This housing joins the two ends of an air-operated diaphragm pump and routes its air. Datum: middle of the rod axis; x along the rod, y rearward, z up; mm.
- End faces x ±60.5: clamp 163 diameter diaphragms outside radius 54; bead grooves at radius 59.5, 4.8 × 1.2 deep; eight M8 on radius 70.5, first at 22.5°.
- Rod bore 22. Guide collars, 25 × 2.5, seat at x ±35. Stop plates at x ±37.5: three M3 on radius 15.5; 4.8 kN each.
- Moving plates reach x ±43 near the middle and ±46.7 at their rim, radius 31.
- Valve face y −19: M6 at (±25.5, 56.5), (±17.5, −27); 10 × 4 ports at z 19.5 (left room), 27.5 (exhaust), 35.5 (right room); supply (±16.5, 8.5); signal (0, −11); vent (0, 62).
- Pilot supply, signal and exhaust meet the bore at x 7.5, 0, −7.5.
- Muffler: 3/8 straight pipe thread, rearward, y 26, z 34.5.
- 8.3 bar air; 4,000 a year.

Most of the work here is routing air, so I put the routes where a cutter or a straight drill can reach them. The body is die-cast in aluminium A380, with cores drawn from both ends for the air rooms. The end faces and the bore are then turned.

Channels 3.5 mm deep, milled in the valve face, lead the outer ports to cast airways into the two rooms. The middle port goes right through the 6 mm deck to the muffler boss. A cast gallery, 7 mm deep, takes supply air across the face, and 2.5 mm drillings join it and the signal port to the bore.

The rooms follow the moving plates' shape, so little air is wasted on each stroke. Behind the valve face the block is hollow, with walls of about 3 mm, to keep the casting even. Ribs tie the block to the end flanges, which are 8 mm thick under the bolts. The holes for the four valve screws have 19 mm of thread.

CAD program (FreeCAD, mm):

```python
"""Centre body."""

import FreeCAD as App
import Part
from FreeCAD import Vector
from math import cos, radians, sin, tan

STOCK = 0.5
DRAFT = 1.5
RIB = 3
M3 = (3, 0.5, 2.5)
M6 = (6, 1, 5)
EXHAUST_THREAD = (17.1, 1.411, 15.5)  # 3/8 inch straight pipe thread; it holds the muffler and needn't seal
M8_CLEAR = 9
FLANGE_R, BOLT_R, BOLTS = 81.5, 70.5, 8
CENTRE_BACK = 52.5
CENTRE_X = 60.5
FLANGE_T = 9.5
CLAMP_R, RELIEF_R, RELIEF_DEPTH, BOLT_BOSS_R = 54, (66.5, 77.5), 4, 8
BEAD_R = 59.5
BEAD_GROOVE_W = 4.8
BEAD_GROOVE_DEPTH = 1.2
CUP_R, CUP_X, DISH_X, DISH_R, WEB_TOP = 27, 31, 40, 59, 57.5
FACE_Y, BLOCK_BACK, BLOCK_W, BLOCK_TOP, BLOCK_BOTTOM, LUG_R = -19, 4, 28, 72.5, -36, 7.5
VALVE_SCREWS = [(side * x, z) for x, z in ((25.5, 56.5), (17.5, -27)) for side in (-1, 1)]
BORE_D, HUB_R, NECK_R, FLOOR_X, FLOOR_R, DECK_T, VALVE_TAP = 22, 15, 18, 37.5, 20.5, 6, 19
RETAINER_R = 15.5
RETAINER_DRILL = 7
RETAINER_TAP = 6
DECK_SLOT_X, DECK_SLOT_Z = (6.5, 23), (-11.8, -4)  # clear of all that holds air
EXHAUST_R, EXHAUST_Y, EXHAUST_Z, EXHAUST_DRILL, EXHAUST_TAP = 14, 26, 34.5, 16, 13
PORT_Z, PORT_PITCH, PORT_W, PORT_END = 27.5, 8, 4, 3
AIRWAY_D, AIRWAY_X, AIRWAY_Z, CHANNEL_DEPTH = 6, 14, 17, 3.5
PILOT_D = 2.5
PILOT_PITCH = 7.5
PILOT_DRILL = 14.5
VENT_DRILL = 7
GALLERY_Z, GALLERY_DEPTH = 8.5, 7
GALLERY = [(-21, 12), (-18, GALLERY_Z), (18, GALLERY_Z), (21, 12)]  # holds supply air for the pilot, and cores the deck; the gasket is open over it
PILOT_FEED, PILOT_SIGNAL, PILOT_VENT = (PILOT_PITCH, GALLERY_Z), (0, -3), (-PILOT_PITCH, -3)
SIGNAL_PORT, VENT_PORT = (0, -11), (0, 62)
PORTS = [[(-PORT_END, PORT_Z + k * PORT_PITCH), (PORT_END, PORT_Z + k * PORT_PITCH)] for k in (-1, 0, 1)]
CHANNELS = [  # depth and path
    (CHANNEL_DEPTH, [PORTS[0][1], (-AIRWAY_X, PORT_Z - PORT_PITCH)]),  # to the left air room
    (DECK_T + 3, PORTS[1]),  # through to the muffler
    (CHANNEL_DEPTH, [PORTS[2][0], (AIRWAY_X, PORT_Z + PORT_PITCH), (AIRWAY_X, AIRWAY_Z)]),  # to the right air room
    (CHANNEL_DEPTH / 2, [PILOT_SIGNAL, SIGNAL_PORT])]  # from the pilot to the spool's large end
END_COLLAR_D, END_COLLAR_T = 25, 2.5


def around(r, count, start):
    return [(r * cos(radians(start + k * 360 / count)), r * sin(radians(start + k * 360 / count))) for k in range(count)]


BOLT_SPOTS = around(BOLT_R, BOLTS, 180 / BOLTS)
RETAINER_SPOTS = around(RETAINER_R, 3, 30)


def facing(origin, way):
    """A placement whose z points that level way, with its y upright."""
    x, z = Vector(-way[1], way[0], 0), Vector(*way)
    return App.Placement(Vector(*origin), App.Rotation(x, z.cross(x), z, "ZXY"))


def at_y(y):
    """An x, z plane that looks toward the front."""
    return facing((0, y, 0), (0, -1, 0))


def spots(on, points):
    """The plane, moved to each of the points."""
    return [on * App.Placement(Vector(*point), App.Rotation()) for point in points]


def outline(corners, height=0):
    """A closed polygon wire; a third number rounds that corner."""
    bends = []
    for before, corner, after in zip(corners[-1:] + corners[:-1], corners, corners[1:] + corners[:1]):
        point = Vector(corner[0], corner[1], height)
        if len(corner) > 2:
            r = corner[2]
            back = (Vector(before[0], before[1], height) - point).normalize()
            ahead = (Vector(after[0], after[1], height) - point).normalize()
            half = back.getAngle(ahead) / 2
            middle = (back + ahead).normalize()
            reach = r / tan(half)
            bends.append([point + back * reach, point + middle * (r / sin(half) - r), point + ahead * reach])
        else:
            bends.append([point])
    edges = []
    for k, bend in enumerate(bends):
        edges.append(Part.LineSegment(bends[k - 1][-1], bend[0]).toShape())
        if len(bend) > 1:
            edges.append(Part.Arc(*bend).toShape())
    return Part.Wire(edges)


def oblong(w, h, r):
    """The corners of a centred, rounded rectangle."""
    return [(x * w / 2, y * h / 2, r) for x, y in ((-1, -1), (1, -1), (1, 1), (-1, 1))]


def slot_outline(start, end, r, height):
    a, b = Vector(start[0], start[1], height), Vector(end[0], end[1], height)
    along = (b - a).normalize() * r
    across = Vector(-along.y, along.x, 0)
    return Part.Wire([
        Part.LineSegment(a - across, b - across).toShape(),
        Part.Arc(b - across, b + along, b + across).toShape(),
        Part.LineSegment(b + across, a + across).toShape(),
        Part.Arc(a + across, a - along, a - across).toShape()])


def channel(on, path, depth, width=PORT_W, angle=0):
    """A round-ended slot along a path, which narrows to a depth below a plane."""
    slots = None
    for start, end in zip(path, path[1:]):
        top = slot_outline(start, end, width / 2, 0)
        if angle:
            floor = slot_outline(start, end, width / 2 - depth * tan(radians(angle)), -depth)
            slot = Part.makeLoft([top, floor], True, True)
        else:
            slot = Part.Face(top).extrude(Vector(0, 0, -depth))
        slot.Placement = on
        slots = slots.fuse(slot) if slots else slot
    return slots


def turned(on, *corners):
    """Revolves (radius, height) corners about a plane's z."""
    solid = Part.Face(outline(corners)).revolve(Vector(0, 0, 0), Vector(0, 1, 0), 360)
    solid.Placement = on * App.Placement(Vector(0, 0, 0), App.Rotation(Vector(1, 0, 0), 90))
    return solid


def drafted(on, corners, depth, angle=DRAFT):
    """Extrudes a rectangle from a plane, narrowing by the angle."""
    if angle:
        inset = depth * tan(radians(angle))
        mid_x = sum(c[0] for c in corners) / len(corners)
        mid_y = sum(c[1] for c in corners) / len(corners)
        far = [
            (c[0] - inset if c[0] > mid_x else c[0] + inset,
             c[1] - inset if c[1] > mid_y else c[1] + inset,
             *[r - inset for r in c[2:]])
            for c in corners]
        solid = Part.makeLoft([outline(corners), outline(far, depth)], True, True)
    else:
        solid = Part.Face(outline(corners)).extrude(Vector(0, 0, depth))
    solid.Placement = on
    return solid


def boss(on, r, height, angle):
    """A round boss that narrows upward from a plane."""
    return turned(on, (0, 0), (r, 0), (r - height * tan(radians(angle)), height), (0, height))


def rib(on, *corners, thick=RIB):
    """A rib in a plane."""
    solid = Part.Face(outline(corners, -thick / 2)).extrude(Vector(0, 0, thick))
    solid.Placement = on
    return solid


def drilled(on, d, depth):
    """A hole with a 140 degree point."""
    return turned(on, (0, 1), (d / 2, 1), (d / 2, -depth), (0, -depth - d / 2 * tan(radians(20))))


def tapped(on, thread, drill_depth, tap_depth):
    major, core = thread[0] / 2, thread[2] / 2
    return turned(on, (0, 1), (major, 1), (major, -tap_depth), (core, -tap_depth), (core, -drill_depth), (0, -drill_depth - core * tan(radians(20))))


def groove(on, d, start, end):
    """A turned groove, with a root diameter and two heights."""
    return turned(on, (d / 2, start), (d / 2 + 30, start), (d / 2 + 30, end), (d / 2, end))


def pin(on, r, depth, angle=DRAFT):
    """A core pin or boss that narrows from the stock above a plane to a depth below it."""
    return turned(on, (0, STOCK), (r, STOCK), (r - depth * tan(radians(angle)), -depth), (0, -depth))


def flange_hollows(on):
    # The groove for the diaphragm's bead, the bolt holes, and the hollows between them
    half, depth = BEAD_GROOVE_W / 2, BEAD_GROOVE_DEPTH + STOCK
    bead = turned(on, (BEAD_R - half - 0.1, 0), (BEAD_R + half + 0.1, 0), (BEAD_R + half - 0.3, depth, 0.5), (BEAD_R - half + 0.3, depth, 0.5))
    depth = RELIEF_DEPTH + STOCK
    inset = depth * tan(radians(4))
    hollows = turned(on, (RELIEF_R[0], 0), (RELIEF_R[1], 0), (RELIEF_R[1] - inset, depth), (RELIEF_R[0] + inset, depth))
    for spot in spots(on, BOLT_SPOTS):
        hollows = hollows.cut(boss(spot, BOLT_BOSS_R, depth, -4))
    hollows = hollows.fuse(bead)
    for spot in spots(on, BOLT_SPOTS):
        hollows = hollows.fuse(turned(spot, (0, 0), (M8_CLEAR / 2 + 0.3, 0), (M8_CLEAR / 2, FLANGE_T + 2), (0, FLANGE_T + 2)))
    return hollows


def valve_block(on, inset, depth, angle=0):
    """The joint between centre body and air valve, extruded from a plane."""
    w, top, bottom = BLOCK_W - inset, BLOCK_TOP - inset, BLOCK_BOTTOM + inset
    block = drafted(on, [(-w, bottom, 10), (w, bottom, 10), (w, top, 2), (-w, top, 2)], depth, angle)
    for spot in spots(on, VALVE_SCREWS[:2]):
        block = block.fuse(boss(spot, LUG_R + 0.5 - inset, depth, angle))
    return block


ENDS = facing((0, 0, 0), (-1, 0, 0)), facing((0, 0, 0), (1, 0, 0))
EXHAUST, VENT = facing((0, EXHAUST_Y, EXHAUST_Z), (0, 1, 0)), facing((PILOT_VENT[0], HUB_R, PILOT_VENT[1]), (0, 1, 0))
COLLAR_X = FLOOR_X - END_COLLAR_T
BORE_MOUTH = [(FLOOR_R, FLOOR_X + 2), (FLOOR_R, FLOOR_X), (END_COLLAR_D / 2 + 0.1, FLOOR_X), (END_COLLAR_D / 2 + 0.1, COLLAR_X), (BORE_D / 2 + 0.5, COLLAR_X), (BORE_D / 2, COLLAR_X - 1)]


def centre_core():
    # The right air room with its airway and half of the pilot bore
    room = turned(ENDS[1], (0, 0), (BORE_D / 2 - 0.9, 0), (BORE_D / 2 - 0.4, FLOOR_X + STOCK), (CUP_R - 5, FLOOR_X + STOCK, 1.5), (CUP_R - 3.5, DISH_X + 3.2, 2),
                  (CLAMP_R - 1.5, CENTRE_BACK + 1.5, 3), (CLAMP_R - 0.5, CENTRE_X - 1.5), (CLAMP_R + 1.5, CENTRE_X + STOCK), (0, CENTRE_X + STOCK))
    airway = pin(facing((FLOOR_X + STOCK, 0, AIRWAY_Z), (1, 0, 0)), AIRWAY_D / 2 + 0.4, FLOOR_X - AIRWAY_X + 1.5)
    return room.fuse(airway).fuse(flange_hollows(facing((CENTRE_X + STOCK, 0, 0), (-1, 0, 0))))


def centre_casting():
    deck = FACE_Y + DECK_T
    body = valve_block(at_y(0), -0.3, STOCK - FACE_Y, 1)
    body = body.fuse(valve_block(facing((0, 0, 0), (0, 1, 0)), -0.3, BLOCK_BACK, DRAFT))

    w, top, bottom = BLOCK_W - RIB, BLOCK_TOP - RIB, BLOCK_BOTTOM + RIB
    back, depth = at_y(BLOCK_BACK), BLOCK_BACK - deck
    hollow = drafted(back, [(-w, bottom), (w, bottom), (w, top, 2), (-w, top, 2)], depth)
    for spot in spots(back, VALVE_SCREWS[:2]):
        hollow = hollow.cut(boss(spot, LUG_R - 2, depth, -DRAFT))
    for spot in spots(back, [(x * 1.3, z - 5) for x, z in VALVE_SCREWS[2:]]):
        hollow = hollow.cut(drafted(spot, oblong(22, 22, 6), depth, -DRAFT))
    body = body.cut(hollow)

    wall, tip, half = BLOCK_W - 1, AIRWAY_X - AIRWAY_D, AIRWAY_D + 0.1  # skirts from the hub and the airway to the deck
    body = body.fuse(drafted(at_y(0), oblong(2 * wall, 2 * HUB_R + 0.2, 1), 1 - deck, -1))
    body = body.fuse(drafted(facing((0, 0, AIRWAY_Z), (0, -1, 0)), [(wall, half), (tip, half, 5), (tip, -half, 5), (wall, -half)], 1 - deck, -1))

    # The right half, which is mirrored below
    body = body.common(Part.makeBox(CENTRE_X, 200, 200, Vector(0, -100, -100)))
    body = body.fuse(turned(
        ENDS[1], (0, 0), (HUB_R, 0), (HUB_R, BLOCK_W - 2), (NECK_R, BLOCK_W - 1.5), (NECK_R, CUP_X - 0.2), (CUP_R, CUP_X + 0.4, 4), (CUP_R, DISH_X, 1.5), (DISH_R, CENTRE_BACK - 0.2),
        (DISH_R, CENTRE_X), (0, CENTRE_X)))

    # the flange, with draft on its back
    rim, face, r = CENTRE_BACK - 0.3, CENTRE_X + STOCK, FLANGE_R + 1
    flange = rib(App.Placement(), (rim - 1, 0), (rim, r), (face, r), (face, -r), (rim, -r), thick=2 * r)
    flange = flange.common(turned(ENDS[1], (0, 0), (FLANGE_R, 0), (FLANGE_R, CENTRE_X + 1), (0, CENTRE_X + 1)))
    body = body.fuse(flange)
    body = body.fuse(turned(
        facing((AIRWAY_X - AIRWAY_D + 0.3, 0, AIRWAY_Z), (1, 0, 0)),
        (0, 0), (AIRWAY_D, 0, AIRWAY_D - 0.5), (AIRWAY_D, CUP_X - AIRWAY_X + 7), (0, CUP_X - AIRWAY_X + 7)))
    body = body.fuse(rib(at_y(0), (BLOCK_W - 1, 0), (CENTRE_BACK + 1, 0), (CENTRE_BACK + 1, WEB_TOP + 1), (BLOCK_W - 1, WEB_TOP - 4)))
    body = body.fuse(rib(at_y(0), (BLOCK_W - 1, 0), (CENTRE_BACK + 1, 0), (CENTRE_BACK + 1, 2 - WEB_TOP), (DISH_X - 2, BLOCK_BOTTOM, 8), (BLOCK_W - 5, BLOCK_BOTTOM + 2)))
    root = (RIB + 2.5) / 2
    end = root - DISH_R * tan(radians(DRAFT))
    for side in (-1, 1):  # these thin away from the middle
        wedge = drafted(ENDS[1], [(0, -root), (side * DISH_R, -end), (side * DISH_R, end), (0, root)], CENTRE_X, 0)
        web = rib(App.Placement(), (CUP_X + 2, side * (CUP_R - 2)), (CENTRE_BACK, side * (DISH_R - 0.5)), (CENTRE_BACK, side * (CUP_R - 2)), thick=2 * root)
        body = body.fuse(web.common(wedge))

    # a slot in the valve face keeps the walls even
    (inner, outer), (low, high) = DECK_SLOT_X, DECK_SLOT_Z
    slot = drafted(at_y(deck + 5), [(inner, low, 1.5), (outer, low, 1.5), (outer, high, 1.5), (inner, high, 1.5)], DECK_T + 6, -1)
    body = body.cut(slot.cut(turned(ENDS[1], (0, -5), (HUB_R - 1, -5), (HUB_R - 1, BLOCK_W), (0, BLOCK_W))))

    body = body.cut(centre_core())
    airway, gallery_end = spots(at_y(FACE_Y), [(AIRWAY_X, AIRWAY_Z), GALLERY[-1]])
    body = body.cut(pin(airway, AIRWAY_D / 2, -FACE_Y))
    body = body.cut(pin(gallery_end, PORT_W / 2 - 0.3, GALLERY_DEPTH + 3))
    for spot in spots(at_y(FACE_Y), VALVE_SCREWS[1::2]):
        body = body.cut(pin(spot, M6[2] / 2 - 0.1, BLOCK_BACK - FACE_Y - 3, 1))
    body = body.fuse(body.mirror(Vector(0, 0, 0), Vector(1, 0, 0))).removeSplitter()

    for path, width in ((GALLERY, PORT_W), ([SIGNAL_PORT, (0, SIGNAL_PORT[1] + 2.5)], PORT_W - 0.6)):
        body = body.cut(channel(at_y(FACE_Y - STOCK), path, GALLERY_DEPTH + STOCK, width, DRAFT))
    body = body.fuse(pin(facing((0, deck, EXHAUST_Z), (0, -1, 0)), EXHAUST_R, EXHAUST_Y - deck - STOCK, 1))
    return body.cut(pin(EXHAUST, EXHAUST_THREAD[2] / 2 - 0.2, EXHAUST_Y - deck, 1))


part = centre_casting()
for end in ENDS:
    part = part.cut(turned(end, (0, FLOOR_X + 2), *BORE_MOUTH, (BORE_D / 2, 0), (0, 0)))
    part = part.cut(groove(end, 2 * CLAMP_R, CENTRE_X, CENTRE_X + 1))
    part = part.cut(groove(end, 2 * DISH_R, CENTRE_BACK - 5, CENTRE_BACK))
    for spot in spots(end, [(*spot, FLOOR_X) for spot in RETAINER_SPOTS]):
        part = part.cut(tapped(spot, M3, RETAINER_DRILL, RETAINER_TAP))
part = part.cut(valve_block(at_y(FACE_Y), -1, 2 * STOCK))
for depth, path in CHANNELS:
    part = part.cut(channel(at_y(FACE_Y), path, depth))
for spot in spots(at_y(FACE_Y), VALVE_SCREWS):
    part = part.cut(tapped(spot, M6, BLOCK_BACK - FACE_Y + 1, VALVE_TAP))
for spot in spots(at_y(FACE_Y), [PILOT_FEED, PILOT_SIGNAL, VENT_PORT]):
    part = part.cut(drilled(spot, PILOT_D, PILOT_DRILL))
part = part.cut(drilled(VENT, PILOT_D, VENT_DRILL))
part = part.cut(tapped(EXHAUST, EXHAUST_THREAD, EXHAUST_DRILL, EXHAUST_TAP))

result = part.removeSplitter()
Part.show(result)
```
